Water leaves our inline flow meter through this part, which also holds its pressure and temperature sensors. Datum: inner face of the end plate.

- Plate: 32 mm bore, 5.5 mm thick, fitted from the pipe side.
- Pipe: G3/4 A male, 12 mm long, flat gasket, 15 mm bore; up to 43 mm outward. The fitter counterholds here.
- Measuring tube: 19 mm outside, ends 12.4 mm inward, floats in a 19 × 2 mm O-ring. Its top key, 3 mm wide, ends 17.3 mm inward. The tube's carrier rests on your end face, 19 mm inward, with 40 N.
- Sensors, 6 mm inward: pressure cell above, 10 × 4 mm, O-ring of 1.5 mm cord in its side, no clamping force allowed. Thermowell below, stem 4 mm at its root, head 10 × 4.2 mm over a 5 × 1.5 mm face ring, top 14.5 mm off axis. Clamp plates have M2.5 screws 16 mm apart, across the pipe.
- Boards: 20 mm off axis, front and back.

Water-glycol, tested at 24 bar; 2,000 yearly.

Two sensors and a floating tube have to seal in one wetted body, so it is turned from 316L bar. The hexagon, keyway and sensor ports are then milled.

The inner end is 36 mm in diameter, 2 mm clear of the boards. Flats 14.5 mm above and below the axis are then 21 mm wide, enough for the clamp screws. At the sides the same diameter forms the shoulder behind the plate.

Both ports are cut alike. A 10.1 mm pocket, 4.2 mm deep, leaves the 4 mm cell 0.2 mm free under its clamp and gives the well's head a metal stop. Below it, a recess 1.2 mm deep squeezes the well's ring by 20 %. At 24 bar the cell pushes on its clamp with 80 mm² × 2.4 MPa = 192 N.

The tube's socket has a 22 mm ring groove, 2.4 mm clear of the pockets. A 3.2 mm slot in the top of the end face takes the key and sets the tube's angle. The 27 mm hexagon has corners turned to 31 mm, which pass the plate.

CAD program (FreeCAD, mm):

```python
"""Outlet fitting: z = 0 is the end plate's inner face, +z runs outward along the pipe and +x points up."""

import FreeCAD as App
import Part
from FreeCAD import Vector
from math import cos, radians, sin, tan

SEAM = 0.4
PLAY = 0.1
PIPE_D = 26.44
PIPE_L = 12
TIP, BORE, RELIEF_D, TIP_CHAMFER = 35, 15, 23.8, 1.3
COLLAR_D, HEX_AF, HEX_D, HEX_FROM, HEX_TO, HEX_CHAMFER = 32, 27, 31, 6, 20, 1.5
OUTLET_HEX_TURN = 45
INNER_L = 19
SHOULDER_D = 36
SHOULDER_T = 3
SOCKET_D, SOCKET_L, GROOVE_AT, GROOVE_W, GROOVE_D = 19.2, 7, 4.2, 2.7, 22  # tube socket with its O-ring groove
KEYWAY_W = 3.2
KEY_SLOT = 2
PORT_AT, PORT_FLAT, PORT_D, POCKET_H, POCKET_LEAD, RECESS_D, RECESS_H = -6, 14.5, 5, 4.2, 0.3, 8, 1.2
CELL_D = 10
CLAMP_TAP = 7
CLAMP_SCREWS = [(0, -8), (0, 8)]
Z = Vector(0, 0, 1)


def half_section(*points):
    """A face of (radius, z) points, to revolve about z."""
    corners = [Vector(r, 0, z) for r, z in points]
    return Part.Face(Part.makePolygon(corners + corners[:1]))


def fitting(inner_d, inner_l, hex_turn):
    pipe, relief, collar, socket = PIPE_D / 2, RELIEF_D / 2, (COLLAR_D - PLAY) / 2, SOCKET_D / 2
    body = half_section((0, 0), (collar, 0), (collar, HEX_FROM - 0.5), (HEX_D / 2, HEX_FROM), (HEX_D / 2, HEX_TO - HEX_CHAMFER),
                        (pipe, HEX_TO), (relief, HEX_TO), (relief, TIP - PIPE_L), (pipe, TIP - PIPE_L + TIP_CHAMFER),
                        (pipe, TIP - TIP_CHAMFER), (relief, TIP), (0, TIP)).revolve(Vector(), Z, 360)

    hex_r = HEX_AF / 2 / cos(radians(30))
    angles = [radians(hex_turn + 60 * i) for i in range(6)]
    corners = [Vector(hex_r * cos(a), hex_r * sin(a), HEX_FROM) for a in angles]
    hexagon = Part.Face(Part.makePolygon(corners + corners[:1])).extrude(Z * (HEX_TO - HEX_FROM))
    body = body.cut(Part.makeCylinder(SHOULDER_D / 2, HEX_TO - HEX_FROM, Vector(0, 0, HEX_FROM)).cut(hexagon))

    shoulder = Part.makeCylinder(SHOULDER_D / 2, SHOULDER_T, Vector(0, 0, -SHOULDER_T))
    inner = Part.makeCylinder(inner_d / 2, inner_l, Vector(0, 0, -inner_l))
    body = body.fuse(shoulder.fuse(inner).removeSplitter()).removeSplitter()

    bore = half_section((0, -inner_l), (socket + 0.5, -inner_l), (socket, 1 - inner_l), (socket, SOCKET_L - INNER_L),
                        (BORE / 2, SOCKET_L - INNER_L), (BORE / 2, TIP - 0.5), (BORE / 2 + 0.5, TIP), (0, TIP)).revolve(Vector(), Z, 360)
    groove = Part.makeCylinder(GROOVE_D / 2, GROOVE_W, Vector(0, 0, GROOVE_AT - INNER_L - GROOVE_W / 2))
    return body.cut(bore).cut(groove)


outlet = fitting(SHOULDER_D, INNER_L, OUTLET_HEX_TURN)
outlet = outlet.cut(Part.makeBox(SHOULDER_D, KEYWAY_W, KEY_SLOT, Vector(0, -KEYWAY_W / 2, -INNER_L)))

pocket = (CELL_D + PLAY) / 2
port = Vector(PORT_FLAT, 0, PORT_AT)
inward = Vector(-1, 0, 0)
port_cuts = [
    Part.makeBox(5, SHOULDER_D, INNER_L + 2 * SEAM, Vector(PORT_FLAT, -SHOULDER_D / 2, -INNER_L - SEAM)),
    Part.makeCylinder(pocket, POCKET_H, port, inward),
    Part.makeCone(pocket + POCKET_LEAD, pocket, POCKET_LEAD / tan(radians(30)), port, inward),
    Part.makeCylinder(RECESS_D / 2, POCKET_H + RECESS_H, port, inward),
    Part.makeCylinder(PORT_D / 2, PORT_FLAT, port, inward),
]
for z, y in CLAMP_SCREWS:
    port_cuts.append(Part.makeCylinder(2.5 / 2, CLAMP_TAP, port + Vector(0, y, z), inward))

for turn in (0, 180):
    for tool in port_cuts:
        outlet = outlet.cut(tool.rotated(Vector(), Z, turn))

result = outlet.removeSplitter()
Part.show(result)
```
